- Inside a toy quadcopter, this part separates a slide-in battery from the electronics and carries the flight board.
- Datum: floor under the craft's centre; nose −y, z up.
- Battery case: 27.6 mm wide, y −24 to 26, top at z 25.4, but from y 24.6 its upright tail end rises to z 32; slides in from +y.
- Fixed to four posts, 3 mm across at the top, at (±16.7, ±14), tops at z 25.55, by 1.4 x 5 screws.
- Flight board: underside at z 29.2; screws 1.4 x 4 at (±6.1, −8.4) and (±6.1, 7).
- Battery plug: body 9 x 3.4 x 5 mm, neck 7.4 mm wide, centred at z 20.6, facing +y at the bay's front end. It takes the push and pull of every battery change.
- Video board below: top at z 13.6, 1.5 mm holes at (±7.6, −25.6); its front must be held down.
- Barometer under the flight board: its foam pad, 5 x 5 x 2 mm, is stuck to the roof at (6.6, −0.6).
- 100,000 a year.

One ABS moulding does four jobs here: bay wall, board mount, plug holder and video-board clamp. Walls and roof are 1 mm thick.

The roof's underside is at z 25.55, 0.15 mm over the battery case, and the side walls leave 0.2 mm each side. At the rear the roof rises 1.5 mm over 4 mm and the side walls are chamfered, so the case finds its way in.

The plug drops into a pocket from above. Pocket walls in front and behind take the plugging forces. The pocket is open above, so hot melt keeps the plug from lifting.

Four posts lift the board 2.65 mm off the roof. Its screws end 0.45 mm above the roof's underside, clear of the battery. Two feet reach down to the video board, press it by 0.04 mm and enter its holes with small pins.

Three windows open the roof. All features draw vertically, so the mould needs no slides.

The model, in CadQuery:

```python
"""Bay partition. Roof, sides and front wall of the battery bay; it carries the battery plug and the flight board, and holds the video board down."""

import math
import cadquery as cq

SIDES = (1, -1)
DRAFT = 1
CRUSH = 0.04  # by which a rib or boss is squeezed on what it holds
SCREW_PILOT = 1.1
SCREW_CLEAR = 1.6
BOSS_D = 3
BAY_HALF, BAY_FLOOR, BAY_FRONT = 14, 14.8, -24.2
PARTITION_T = 1
CASE_Z = (BAY_FLOOR + 0.05, 25.4)
PLUG, PLUG_Z, PLUG_NECK = (9, 3.4, 5), 20.6, 7.4
PLUG_LOW = PLUG_Z - PLUG[2] / 2
PLUG_Y = BAY_FRONT - PARTITION_T - 0.1 - PLUG[1] / 2
ROOF_Z, PARTITION_REAR, PARTITION_LOW = CASE_Z[1] + 0.15, 19, 17.6
ROOF_TOP, ROOF_FLARE = ROOF_Z + PARTITION_T, (4, 1.5)  # the roof rises behind the walls and leads the battery in: length and height
ROOF_WINDOWS = ((20, 10, 0, -17), (12, 9, -4, -0.7), (20, 6, 0, 13.5))  # width, length, x, y
PARTITION_SCREWS = [(s * 16.7, t * 14) for s in SIDES for t in SIDES]  # their posts centre the partition's walls
BOARD_Z = 29.2
BOARD_SCREWS = [(s * 6.1, y) for y in (-8.4, 7) for s in SIDES]  # unequal, so that the board fits one way only
VIDEO_Z = 12.8
VIDEO_T = 0.8
VIDEO_TOP = VIDEO_Z + VIDEO_T
VIDEO_FOOT = (7.6, -25.6)
FOOT_D = 2.6
VIDEO_HOLE = 1.5


def lean(length, degrees=DRAFT):
    return abs(length) * math.tan(math.radians(degrees))


def peg(d, tip, root, at=(0, 0), draft=0.7 * DRAFT):
    """A round post or core pin along z, d across at its tip and growing toward its root."""
    return cq.Solid.makeCone(d / 2, d / 2 + lean(root - tip, draft), abs(root - tip), cq.Vector(*at, tip), cq.Vector(0, 0, root - tip))


def bar(size, tip, root, at=(0, 0), draft=DRAFT / 2, r=0):
    """A rib, pad or core blade along z, of that size at its tip and growing toward its root."""
    ends = []
    for z, more in ((0, 0), (root - tip, lean(root - tip, draft))):
        rim = cq.Sketch().rect(size[0] + 2 * more, size[1] + 2 * more)
        if r:
            rim = rim.vertices().fillet(r + more)
        ends.append(rim.moved(cq.Location(cq.Vector(0, 0, z))))
    return cq.Workplane("XY", origin=(*at, tip)).placeSketch(*ends).loft(ruled=True)


def plug_pocket():
    """What the partition leaves free from above for the battery plug: its pocket, and the notch for its neck and blades."""
    pocket = bar((PLUG[0] + 0.2, PLUG[1] + 0.2), PLUG_LOW, ROOF_TOP + 1, (0, PLUG_Y))
    return pocket.union(bar((PLUG_NECK + 0.2, 5), PLUG_LOW, ROOF_TOP + 1, (0, BAY_FRONT + 0.5)))


def roof_flare(low, high, half):
    """A slab between two heights over the roof's underside, along its rising end."""
    end, rise = PARTITION_REAR + ROOF_FLARE[0], ROOF_FLARE[1]
    outline = [(PARTITION_REAR, ROOF_Z + low), (end, ROOF_Z + low + rise), (end, ROOF_Z + high + rise), (PARTITION_REAR, ROOF_Z + high)]
    return cq.Workplane("YZ").polyline(outline).close().extrude(half, both=True)


def lead_in(angle=math.radians(50)):
    """The bevelled space between the ends of the side walls, widening downward."""
    ends = []
    for z, more in ((ROOF_Z, 0), (PARTITION_LOW, lean(ROOF_Z - PARTITION_LOW, DRAFT / 2))):
        rear, inner = PARTITION_REAR + more, PARTITION_REAR - 1 - more
        half = BAY_HALF + 0.5 + more / math.tan(angle) + more / math.sin(angle)
        narrow = half - (rear - inner) / math.tan(angle)
        corners = [(-narrow, inner, z), (narrow, inner, z), (half, rear, z), (-half, rear, z)]
        ends.append(cq.Wire.makePolygon([cq.Vector(*p) for p in corners], close=True))
    return cq.Solid.makeLoft(ends, True)


front, wide = BAY_FRONT - PARTITION_T, BAY_HALF + PARTITION_T
pocket_front = PLUG_Y - PLUG[1] / 2 - 0.1 - PARTITION_T
feet = [(s * VIDEO_FOOT[0], VIDEO_FOOT[1]) for s in SIDES]

partition = bar((2 * wide, PARTITION_REAR - front), PARTITION_LOW, ROOF_Z, (0, (PARTITION_REAR + front) / 2), r=0.3)
partition = partition.union(
    bar((PLUG[0] + 0.2 + 2 * PARTITION_T, BAY_FRONT - pocket_front), PLUG_LOW - PARTITION_T, ROOF_Z, (0, (BAY_FRONT + pocket_front) / 2), r=0.6)
)
for at in feet:
    partition = partition.union(peg(FOOT_D - 0.4, VIDEO_TOP - CRUSH, ROOF_Z, at))
partition = partition.faces(">Z").wires().toPending().extrude(PARTITION_T)
for at in feet:
    partition = partition.union(peg(VIDEO_HOLE - 0.4, VIDEO_Z + 0.1, VIDEO_TOP, at, 12))

roof = cq.Workplane("XY", origin=(0, 0, ROOF_Z))
for x, y in PARTITION_SCREWS:
    partition = partition.union(
        cq.Workplane("XY", origin=(math.copysign(abs(x) - 1.5, x), y, ROOF_Z)).slot2D(3 + 4, 4).extrude(PARTITION_T)
    )
partition = partition.union(roof_flare(0, PARTITION_T, BAY_HALF - 1))
for at in BOARD_SCREWS:
    partition = partition.union(peg(BOSS_D, BOARD_Z, ROOF_TOP, at))

partition = partition.cut(bar((2 * BAY_HALF, 60), ROOF_Z, PLUG_LOW - 2, (0, BAY_FRONT + 30)))
partition = partition.cut(lead_in())  # the lead-in at the ends of the side walls
partition = partition.cut(plug_pocket())

for across, along, x, y in ROOF_WINDOWS:
    partition = partition.cut(
        cq.Workplane("XY", origin=(x, y, ROOF_Z)).rect(across, along).extrude(BOARD_Z - ROOF_Z).edges("|Z").fillet(1.5)
    )
partition = partition.cut(roof.pushPoints(PARTITION_SCREWS).circle(SCREW_CLEAR / 2 + 0.1).extrude(BOARD_Z - ROOF_Z))
partition = partition.cut(roof.pushPoints(BOARD_SCREWS).circle(SCREW_PILOT / 2).extrude(BOARD_Z - ROOF_Z))

result = partition
```
